On a planting machine a seedling tray (590 × 300 mm, 4 kg when full) lies across a shallow plastic trough. Two of these parts carry it, fore and aft, one under each half of the tray.

Measure from the trough's middle. Its front and rear walls stand 104.5 to 107 mm away at the height of the part and lean outward by 6°. Both have a hole of 7.9 mm. The tray's centre lies 70 mm behind the middle, so the tray hangs out over the rear wall.

Each part carries 20 N. A hand may also lean on its rear end with 50 N. It must not creep out of the trough with vibration. Rain and wet peat; 600 a year.

A straight 8 mm bar of S235 is enough. It reaches 170 mm behind the middle, 100 mm past the tray's centre, so the tray can't tip off the back. The bar stands out 63 mm past the rear wall. A 50 N hand on its end gives about 63 MPa.

With its plating the bar is 8.02 mm thick, 0.12 mm more than the holes, so the plastic grips it. Vibration could still work it loose, so two grooves of 6 mm diameter take clips on either side of the front wall. They sit at the lightly loaded end, away from the overhang.

The clips stand 5.3 mm apart across a wall of 2.6 mm, because the wall leans and a 12 mm clip needs room beside it. Turning cuts the grooves and chamfers both ends. The bar is 283.5 mm long. Against rain and wet peat it is zinc-plated after turning, about 0.01 mm thick, which leaves the 0.8 mm grooves 0.78 mm wide for the 0.7 mm clips. Paint would keep the clips out: a usual coat of 0.06 to 0.08 mm on each face narrows the grooves to 0.64 to 0.68 mm. The model shows the bare bar.

The part in CadQuery (millimetres):

```python
"""Tray rod."""

import cadquery as cq

CLIPS = {6: (12, 0.7), 8: (16, 1), 9: (18.5, 1.1), 12: (23, 1.3)}
CLIP_PLAY = 0.1
STAND_R = 105
TRAY_ROD_D = 8

TRAY_CLIPS = (-STAND_R - 4.5, -STAND_R + 1.5)

start, end = TRAY_CLIPS[0] - 4, STAND_R + 65

result = (
    cq.Workplane("XY", origin=(0, 0, start))
    .circle(TRAY_ROD_D / 2)
    .extrude(end - start)
    .faces("<Z or >Z")
    .edges()
    .chamfer(0.5)
)

# Zinc-plated after turning, about 0.01 thick; paint would keep the clips out of the grooves
for z in TRAY_CLIPS:
    groove = (
        cq.Workplane("XY", origin=(0, 0, z))
        .circle(TRAY_ROD_D / 2 + 1)
        .circle(6 / 2)
        .extrude(CLIPS[6][1] + CLIP_PLAY)
    )
    result = result.cut(groove)
```
